The 40 kg battery of a farm rover stands between two upright bulkheads. Straps hold it down, but something must stop it from sliding fore and aft when the rover hits a stone; count on 3 g. Design that stop. It goes at both ends of the pack, so 100 a year.

Measured from the floor and the pack's middle:
- The pack is 440 mm long and 280 mm wide, with 8 mm radii on its upright edges. Its underside is 3 mm above the floor.
- The bulkheads' inner faces are 476 mm apart.
- Each bulkhead has a large window that begins 31 mm above the floor.
- Cables run along the floor bay more than 140 mm to each side of the middle.

The pack is lowered in from above by a hoist, after the stops are in place. The bay is dry but may get warm.

At 3 g the pack pushes with 40 x 9.81 x 3 = 1.2 kN. A hard stop would knock the pack's case against a thin bulkhead, so I use EPDM rubber, glued to the floor.

There is 18 mm between pack and bulkhead. The buffer is 16 mm thick, which leaves 2 mm at each end for lowering the pack past it. A 17.5 mm buffer would leave 0.5 mm, and that is too little: the bulkheads are welded in, and a bay that comes out more than 1 mm short would jam the pack on the rubber. With 16 mm the bay may come out up to 4 mm short. That isn't a usual sheet thickness, so I lay the sheet flat: 20 mm rubber gives the height, and a water jet cuts the thickness. A laser would char rubber this deep and leave a sloping edge.

At 20 mm high the buffer stays below the bulkhead's window and bears on the solid strip beside the floor. The pack starts 3 mm up, so 17 mm of the height works. With 220 mm of width that is 3,740 mm2, or about 0.3 MPa, which rubber takes easily. The width also keeps it on the flat of the pack's end and away from the cables. The corners have a 2 mm radius.

CAD program (build123d, mm):

```python
"""Battery buffer. The origin is on the floor, under the buffer's own middle; x runs fore and aft."""

from functools import cache
from build123d import *

BAY_X, BULKHEAD_T = 240, 4  # bulkheads of the battery bay
BATTERY = (440, 280, 230)
BUFFER = (BAY_X - BULKHEAD_T / 2 - BATTERY[0] / 2 - 2, 220, 20)  # 2 mm free at each end, as the bay is welded


def outline(*corners):
    """A face through (x, y) corners; (x, y, r) is rounded."""
    with BuildSketch() as face:
        Polygon(*[c[:2] for c in corners], align=None)
        for x, y, r in (c for c in corners if len(c) > 2 and c[2]):
            fillet(face.vertices().sort_by_distance((x, y, 0))[0], r)
    return face.sketch if face.sketch.faces()[0].normal_at().Z > 0 else Sketch([-face.sketch.faces()[0]])


def block(length, width, z0, z1, r=0, at=(0, 0), mode=Mode.ADD, on=Plane.XY):
    corners = [(at[0] + a * length / 2, at[1] + b * width / 2, r) for a, b in ((-1, -1), (1, -1), (1, 1), (-1, 1))]
    extrude(on.offset(z0) * outline(*corners), z1 - z0, mode=mode)


@cache
def make_battery_buffer():
    with BuildPart() as buffer:
        block(*BUFFER[:2], 0, BUFFER[2], 2)
    return buffer.part


result = make_battery_buffer()
```
